This part closes the rear half of a robot's base, from 25 mm above the floor up to the cabinet. Measure from the floor and from the drive axle, y to the rear.

It meets the front half at y = 0. There the base is 496 mm wide at the bottom and narrows by 4° a side going up. The cabinet's lower edge above slopes from 336 at y = 0 to 321 at y = 206. Tapped M4 tabs stand inside at x ±233.6 (y 130, height 116) and x ±224.7 (y 24, height 296). The frame inside reaches x ±223 and y 200, with 36 mm corners.

It carries two M16 sonars at x ±97, height 281, and a service panel centred at 175. The panel's spigot is 130.8 x 104.8 mm, and its M4 screws are at ±73 and ±45. Expect kicks and wet mops. We make 200 a year, and our moulding press takes at most 500 x 250 mm.

At 496 mm wide and 309 mm high this is too big for the press, so I form it from 3.5 mm ABS sheet, rout it and paint it. The hot sheet is wrapped round a male tool with its edges free, so that it only bends and the wall stays at 3.5 mm. Clamped all round, it would have to stretch from 496 to about 860 mm across, and even 4 mm sheet would thin to 2.3 mm at best.

Forming sets the shape. The sides close in by 2° towards the rear so that the skirt leaves its tool. The upright corners have a 48 mm radius, which keeps the sheet from thinning there and clears the frame's corners. The rear face is slightly bowed and leans in by 2.5°.

The top edge is trimmed 2 mm below the cabinet, parallel to its slope, and the seam edge stands 0.3 mm back from y = 0. Four 4.5 mm holes meet the tabs. The sonars get 16.5 mm holes, and the panel's opening is 132 x 106 mm, 0.6 mm clear all round its spigot.

The part in build123d (millimetres):

```python
"""Rear skirt, drawn turned half round: its rear faces -y, so turn it by 180 degrees about z to place it. z = 0 is the floor, y = 0 the drive axle.

The torso is the cabinet above. The branches for end == FRONT and the side sonars belong to the front half and are not built here.
The four tab holes are built: they take FRONT only because this half is drawn toward -y.
"""

import math
from functools import cache
from build123d import *

def sin(degrees):
    return math.sin(math.radians(degrees))


def cos(degrees):
    return math.cos(math.radians(degrees))


def tan(degrees):
    return math.tan(math.radians(degrees))


def at(point, up=(0, 0, 1), x=None):
    """A place whose z points along up."""
    return Plane(point, x_dir=x, z_dir=up).location


def corners(x, y):
    return [(-x, -y), (x, -y), (-x, y), (x, y)]


SIDES = (1, -1)  # +x, then -x
FRONT, REAR = -1, 1
CUT = Mode.SUBTRACT
CLEAR = {3: 3.4, 4: 4.5, 5: 5.5, 6: 6.6, 8: 9}  # clearance holes for screws
WALL = 3.5  # of the formed panels
DRAFT = 2
CROWN = 2300  # radius across the front and the back
CORNER_R = 48
SEAM_GAP = 0.3  # on each side of a seam
LEAN = 4
TORSO_FRONT, HEM_Z = 206, 350
TORSO = Pos(0, -TORSO_FRONT, HEM_Z) * Rot(-LEAN, 0, 0)
SKIRT_LOW = 25
SKIRT_HALF, SKIRT_DEEP = 248, 221  # at its lower edge
SKIRT_TAPER, SKIRT_LEAN = 4, 2.5
SKIRT = Pos(0, -SKIRT_DEEP, SKIRT_LOW) * Rot(-SKIRT_LEAN, 0, 0)  # the middle of the bowed face's lower edge
HEM_GAP = 2
SLOT_Z = 312  # floor of the laser slot
RAMP_Y, RAMP = -162, 35  # where that floor starts to rise, and how steeply
LEDGE_R = 10
LASER_Y = -157
LASER_WAY = 76
SONAR_X = 97
SONAR_H = 256
SIDE_SONAR = (58, 280)  # ahead of the seam, above the floor
BARREL_HOLE = 16.5
PEEP, PEEP_H = (44, 10), 185  # window of the floor camera
BUMPER_H = 28
HATCH, HATCH_H = (132, 106), 150  # opening for the service panel
HATCH_SCREWS = corners(73, 45)
PAN_TABS, DECK_TABS = (130, 116), (24, 296)  # y and z of the skirt's screws


def on_crown(x, h):
    """On the bowed face of torso or skirt: z points out, y up."""
    turn = math.degrees(math.asin(x / CROWN))
    return at((x, CROWN * (1 - cos(turn)), h), (sin(turn), -cos(turn), 0), (cos(turn), sin(turn), 0))


def on_skirt(side, end, y, z):
    """On the skirt's side: z points out."""
    x = SKIRT_HALF - y * tan(DRAFT) - (z - SKIRT_LOW) * tan(SKIRT_TAPER)
    return at((side * x, end * y, z), (side, end * tan(DRAFT), tan(SKIRT_TAPER)))


UPRIGHT = TORSO.inverse()  # the robot's frame, seen from the torso's


def trim(point, normal, inset=0.0):
    """What lies outside a face that is moved in by inset, as a block to cut away."""
    return Plane(point, z_dir=normal).offset(-inset) * Solid.make_box(3000, 3000, 1500, Plane((-1500, -1500, 0)))


def pin(d, depth, above=0.0):
    """The room of a hole that goes depth into a face at z = 0."""
    return Solid.make_cylinder(d / 2, depth + above, Plane.XY.offset(-depth))


def holes(places, d, depth, above=0.0):
    return [(place if isinstance(place, Location) else Pos(*place)) * pin(d, depth, above) for place in places]


@cache
def skirt_half(end, inset=0.0, past=0.0, above=0):
    """Half of the base, built toward -y, solid, inset by a wall; it runs on beyond both edges and past the seam."""
    with BuildPart(mode=Mode.PRIVATE) as half:
        with Locations((0, past - 150, 150 + above / 2)):
            Box(600, 300, 440 + above)
        with Locations(SKIRT * Pos(0, CROWN, 150)):
            Cylinder(CROWN - inset, 800, mode=Mode.INTERSECT)
        for side in SIDES:
            add(trim((side * SKIRT_HALF, 0, SKIRT_LOW), (side, -tan(DRAFT), tan(SKIRT_TAPER)), inset), mode=CUT)
        fillet(half.faces().sort_by(Axis.Y)[0].edges().sort_by(Axis.Z)[1:3], CORNER_R - inset)
        if end == FRONT:
            y, z = RAMP_Y + inset * tan((RAMP + DRAFT) / 2), SLOT_Z - inset
            with BuildSketch(Plane.YZ) as slot:
                Polygon((y - 100, z - 100 * tan(DRAFT)), (y, z), (y + 120, z + 120 * tan(RAMP)), (y - 100, z + 120), align=None)
                fillet(slot.vertices().sort_by(Axis.Y)[1], 40 + inset)
            extrude(amount=300, both=True, mode=CUT)
            fillet([e for e in half.edges(Select.NEW) if e.center().Z < 369 and (abs(e.center().X) > 100 or e.center().Y < -200)], LEDGE_R - inset)
    return half.part


def skirt_screws(y, z, ends=(FRONT, REAR)):
    return [on_skirt(side, end, y, z) for end in ends for side in SIDES]


SONARS = [SKIRT * on_crown(side * SONAR_X, SONAR_H) for side in SIDES]
SIDE_SONARS = [on_skirt(side, FRONT, *SIDE_SONAR) for side in SIDES]
BUMPER_LEAD_X = 110
HATCH_AT = SKIRT * on_crown(0, HATCH_H)
HATCH_SPOTS = [SKIRT * on_crown(x, HATCH_H + h) for x, h in HATCH_SCREWS]
SKIRT_HOLES = skirt_screws(*PAN_TABS, (FRONT,)) + skirt_screws(*DECK_TABS, (FRONT,))
end = REAR

with BuildPart() as shell:
    add(skirt_half(end))
    add(skirt_half(end, WALL, 5), mode=CUT)
    add(trim((0, 0, SKIRT_LOW), (0, 0, -1)), mode=CUT)
    add(trim((0, -SEAM_GAP, 0), (0, 1, 0)), mode=CUT)
    add(trim((0, end * TORSO_FRONT, HEM_Z), (0, -end * sin(LEAN), cos(LEAN)), HEM_GAP), mode=CUT)  # under the torso's hem
    add(holes(SKIRT_HOLES, CLEAR[4], 6, 1) + holes(SONARS, BARREL_HOLE, 6, 1), mode=CUT)
    if end == FRONT:
        with BuildSketch(Plane(TORSO).offset(-60)):  # way for the laser scanner, open to the rear
            with Locations((0, (UPRIGHT * Pos(0, LASER_Y, SLOT_Z)).position.Y + 50)):
                SlotCenterToCenter(100, LASER_WAY, rotation=90)
        extrude(amount=70, mode=CUT)
        add(SKIRT * on_crown(BUMPER_LEAD_X, BUMPER_H) * pin(6, 6, 1), mode=CUT)  # for the bump strip's lead
        add(holes(SIDE_SONARS, BARREL_HOLE, 6, 1), mode=CUT)
        with BuildSketch(Plane((SKIRT * on_crown(0, PEEP_H)).position, (1, 0, 0), (0, -1, 0))):
            SlotOverall(*PEEP)
    else:
        add(holes(HATCH_SPOTS, CLEAR[4], 6, 1), mode=CUT)
        with BuildSketch(Plane(HATCH_AT.position, (1, 0, 0), (0, -1, 0))):
            RectangleRounded(*HATCH, 10)
    extrude(amount=10, both=True, mode=CUT)

result = shell.part
```
